A motor controller of some 0.2 kg rides on top of a drone's arm, a 40 mm anodised tube, and this part passes under the tube to hold one end of it down against vibration, in rain and crop chemicals. Measured from the tube's axis, the controller's case offers two 7.5 mm bosses, 26.5 mm to either side, with flat undersides 10 mm above the axis and 2.4 mm pilot holes 10.5 mm deep. A spray hose runs 29 mm below the axis; 4,000 are needed a year.

The load is only a few newtons, so a plain U in glass-filled nylon will do. It won't corrode or scratch the tube's anodising, and 4,000 a year pay for a simple two-plate mould.

The U is about 10 mm wide and 2.5 mm thick under the tube, so it ends 22.5 mm below the axis and clears the hose by 6.5 mm. Its bed has the tube's own 20 mm radius.

The mould opens up and down, so upright legs would drag. I lean them outward 4 degrees on the inside and 1.4 degrees outside, which thins them to about 2 mm at the top. Contact with the tube therefore ends just below its middle.

Each leg carries an 8.6 mm ear, 9.7 mm high, that stops 0.3 mm short of the boss above it until the screws are tightened. A 2.9 x 19 mm tapping screw from below passes the ear and bites 9 mm into the case.

That gap is what lets the strap grip. Ears 10 mm high would meet the bosses just as the bed meets the tube, with nothing left for the screws to draw up, and a tenth of a millimetre of moulding error would let the controller rattle. So the tops of legs and ears lie 9.7 mm above the axis, and the screws pull the bed tight on the tube before the ears seat.

The model, in CadQuery:

```python
"""Controller strap."""

import math
import cadquery as cq

TUBE_D = 40
TUBE_R = TUBE_D / 2
DRAFT = 1
CLEAR = {3: 3.4, 4: 4.5, 5: 5.5}  # clearance holes
ESC_SKIRT_Z = 10
ESC_STRAP_W, ESC_EAR_Y = 11, 26.5


def polar(r, angle):
    return r * math.cos(math.radians(angle)), r * math.sin(math.radians(angle))


STRAP_GAP, STRAP_WALL = 0.3, 2.5  # the gap under the case's bosses lets the screws pull the bed tight on the tube
STRAP_TOP = ESC_SKIRT_Z - STRAP_GAP
STRAP_LEAN, STRAP_BED_LEAN = 1.4, 4  # of its legs, outside and towards the tube, where the mould's halves shut on each other


def strap_form(r, lean, reach):
    """A round bed whose flanks run on as tangents that lean outward."""
    (y, z), high = polar(r, -lean), 24
    top = y + (high - z) * math.tan(math.radians(lean))
    return (
        cq.Workplane("YZ")
        .moveTo(-y, z)
        .threePointArc((0, -r), (y, z))
        .lineTo(top, high)
        .lineTo(-top, high)
        .close()
        .extrude(reach, both=True)
    )


ears = [(0, s * ESC_EAR_Y) for s in (-1, 1)]
# the strap's top, facing down: everything drafted narrows from here
top_plane = cq.Plane(origin=(0, 0, STRAP_TOP), xDir=(1, 0, 0), normal=(0, 0, -1))

block = cq.Workplane(top_plane).rect(ESC_STRAP_W, 60).extrude(STRAP_TOP + 30, taper=DRAFT)
bosses = cq.Workplane(top_plane).pushPoints(ears).circle(8.6 / 2).extrude(STRAP_TOP, taper=DRAFT)
holes = cq.Workplane(top_plane).pushPoints(ears).circle((CLEAR[3] + 0.3) / 2).extrude(STRAP_TOP, taper=DRAFT)

strap = (
    strap_form(TUBE_R + STRAP_WALL, STRAP_LEAN, ESC_STRAP_W)
    .cut(strap_form(TUBE_R, STRAP_BED_LEAN, ESC_STRAP_W))
    .intersect(block)
    .union(bosses)
    .cut(holes)
)

result = strap
```
